A small antenna stands on the arm that reaches out from a balloon gondola. This part lifts it off the arm. Heights are from the arm's top.

- The arm is a tube 75 mm wide and 50 mm high, weldable aluminium, with a sleeve for an M8 bolt right through it.
- One M8 x 140 bolt comes up from the arm's underside and holds the antenna.
- The antenna weighs 0.2 kg and is 138 mm high. Its flat base is 60 mm across, with an M8 thread 18 mm deep, of which at least 12 mm must be used.
- Its base should be 60 mm or more above the arm.
- Shock of 10 g from any side; rain; -55 C.
- Quantity: 4 a year.

The bolt decides the height. Of its 140 mm, 50 pass through the arm. A stem of 75 mm leaves 15 for the antenna's thread: more than the 12 it needs, and 3 short of the bottom, so the bolt clamps before it runs out of thread.

A piece of 35 x 3 mm tube does the job. It stands inside the antenna's 60 mm base and the arm's 75 mm width, with room for a weld round its foot, and its 29 mm bore passes the bolt freely. The side load is small: 20 N about 145 mm up is 2.9 N m, or little more than 1 MPa in this section.

It is 6061, like most weldable tube, sawn square at both ends so that the antenna stands upright. It is welded to the arm and painted.

CAD program (build123d, mm):

```python
"""Stem."""

from functools import cache
from build123d import *

STEM = (35, 3, 75)
LOW = (Align.CENTER, Align.CENTER, Align.MIN)
Z = Vector(0, 0, 1)


def aim(origin, z_dir=Z, x_dir=None):
    return Plane(origin=Vector(origin), x_dir=x_dir, z_dir=z_dir).location


def holes(d, spots, deep, way=Z):
    """Holes that enter at spots and run along way."""
    with Locations(*[aim(spot, way) for spot in spots]):
        Cylinder(d / 2, deep, align=LOW, mode=Mode.SUBTRACT)


def box_tube(w, h, wall, long, r=0):
    with BuildSketch() as section:
        if r:
            RectangleRounded(w, h, r)
            RectangleRounded(w - 2 * wall, h - 2 * wall, r - wall, mode=Mode.SUBTRACT)
        else:
            Rectangle(w, h)
            Rectangle(w - 2 * wall, h - 2 * wall, mode=Mode.SUBTRACT)
    extrude(section.sketch, long)


def round_tube(d, wall, long):
    with BuildSketch() as section:
        Circle(d / 2)
        Circle(d / 2 - wall, mode=Mode.SUBTRACT)
    extrude(section.sketch, long)


def cut_tube(section, long, *drilled):
    """A length of round or box tube along z; drilled: (diameter, spots, depth, way)."""
    with BuildPart() as part:
        (round_tube if len(section) == 2 else box_tube)(*section, long)
        for hole in drilled:
            holes(*hole)
    return part.part


@cache
def make_stem():
    return cut_tube(STEM[:2], STEM[2])


result = make_stem()
```
